A wide sheet-steel lid with a large window is held up by one strut at its left end, so its right front corner tends to droop. This part has to keep the lid from twisting.

- Lid: 809 wide, 480 from hinge edge to front, 5 kg, centre of mass 215 from the hinge. That is 10.5 N·m, held at the left end only.
- Free space under the lid: between side rims 806 apart inside, from 8 to 49 from the rear edge, and 25 deep.
- The strut's anchor block, at the left end, ends 35.5 from the rear edge, and should be joined to this part.
- 1,200 a year, for indoor use.

Twist is the load, so the section must be closed. I take stock square tube in S235 steel, 19.05 mm with a 1.5 mm wall, sawn to 802 mm, which leaves 2 mm at each rim. Its torsion constant is 1.5 x 17.55³ = 8,100 mm⁴. The same metal as an open channel would have about 80 mm⁴, a hundredth of that.

If the tube alone carried the lid's 10.5 N·m, spread evenly along it, the far end would turn 10,500 x 802 / (2 x 79,300 x 8,100) = 0.0065 rad, which is about 3 mm at the front corner. The lid's own folds reduce that.

The tube is welded under the sheet, and its front face meets the strut's block, so the strut's push goes straight into it. It needs no holes or end machining, and is powder coated with the lid.

CAD program (CadQuery, mm):

```python
"""Lid stiffener.

x is measured from the case's left side, 36 to the left of the lid's left edge.
y and z are measured from the tube's axis, which lies 26 from the lid's rear edge.
"""

import cadquery as cq

MARGIN = 35
GAP = 1
LID_X0 = MARGIN + GAP
LID_X1 = 845
STIFFENER = 19.05
STIFFENER_WALL = 1.5
STIFFENER_X = (LID_X0 + 3.5, LID_X1 - 3.5)


def span(ends):
    return ends[1] - ends[0]


profile = (
    cq.Sketch()
    .rect(STIFFENER, STIFFENER)
    .vertices()
    .fillet(2 * STIFFENER_WALL)
)
bore = (
    cq.Sketch()
    .rect(STIFFENER - 2 * STIFFENER_WALL, STIFFENER - 2 * STIFFENER_WALL)
    .vertices()
    .fillet(STIFFENER_WALL)
)

tube = (
    cq.Workplane("YZ", origin=(STIFFENER_X[0], 0, 0))
    .placeSketch(profile)
    .extrude(span(STIFFENER_X))
)
tube = tube.cut(
    cq.Workplane("YZ", origin=(STIFFENER_X[0], 0, 0))
    .placeSketch(bore)
    .extrude(span(STIFFENER_X))
)

result = tube
```
